Design the far bearing of a small lead screw. Datum: the inner face of a steel ear 0.6 mm thick, with a 2.6 mm hole on the axis. The bearing goes in from the inner side and must not work loose. The screw's tip is 1.6 mm across and ends in a dome of 1 mm radius, whose top is 0.7 mm beyond the datum. It turns at 2,880 rpm, greased, and is pushed outward by up to 1 N in work and 4 N in a crash; friction in work should stay under 0.06 mN m. The bearing also has to centre the tip. On the inner side it serves as the end stop for a nut with a 2 mm thread, taking 3 N in a crash. The screw's thread ends 0.5 mm inside the datum and must not touch. We build 500,000 a year.

Centring and thrust can share one surface. The bore ends in a shallow cone, 25° from flat, which the dome touches on a circle of 0.42 mm radius. With greased friction of 0.1, 1 N costs about 0.05 mN m.

The bore is moulded at 1.8 mm, because the press fit closes it by about 0.05 mm; the tip then has 0.15 mm of play and the cone does the centring. The body is 2.65 mm for the 2.6 mm hole. Behind the ear it swells to a 2.78 mm ring that snaps out and locks it.

A flange 3 mm across and 0.3 mm thick sits on the ear's inner face. It carries the screw's thrust, is wide enough to stop the nut outside its thread, and stays 0.2 mm clear of the screw's thread. About 0.5 mm of floor remains behind the cone for wear. PA6 runs well on greased steel and is tough enough for the ring to be stripped from the mould.

CAD program (CadQuery, mm):

```python
"""Pivot cup. z = 0 is the inner face of the far ear. The tip's dome runs in a cone at the bottom of the bore, which closes in as the cup is pressed home."""

import math
import cadquery as cq

SPAN = 31  # to the far ear's inner face; like TIP_X, measured from the inner face of a second ear at the screw's other end
PRESS = 0.05  # interference of the cup's body in the ear's hole, on the diameter
LEAD_IN = 0.1
SHEET = 0.6  # thickness of the ear
TIP_D, TIP_DOME, TIP_PLAY, TIP_X = 1.6, 0.4, 0.15, 31.7  # the tip's dome centres itself in the pivot cup's cone
PIVOT_FLANGE_D, PIVOT_FLANGE_T = 3, 0.3
PIVOT_D, PIVOT_L, PIVOT_CONE = 2.6, 1.3, 25
BARB_D = 2.78  # ring that locks the pivot cup behind the far ear


def dome_radius(diameter, height):
    return (diameter**2 / 4 + height**2) / (2 * height)


bore, body, slope = (TIP_D + TIP_PLAY + PRESS) / 2, (PIVOT_D + PRESS) / 2, math.radians(PIVOT_CONE)
apex = TIP_X - SPAN + dome_radius(TIP_D, TIP_DOME) * (1 / math.cos(slope) - 1)
cup = (
    cq.Workplane("XZ")
    .polyline([
        (0, apex), (bore, apex - bore * math.tan(slope)), (bore, LEAD_IN - PIVOT_FLANGE_T), (bore + LEAD_IN, -PIVOT_FLANGE_T),
        (PIVOT_FLANGE_D / 2, -PIVOT_FLANGE_T), (PIVOT_FLANGE_D / 2, 0), (body, 0), (body, SHEET), (BARB_D / 2, SHEET + LEAD_IN),
        (PIVOT_D / 2 - LEAD_IN, PIVOT_L - 2 * LEAD_IN), (TIP_D / 2, PIVOT_L), (0, PIVOT_L),
    ])
    .close()
    .revolve(360, (0, 0, 0), (0, 1, 0))
)

result = cup
```
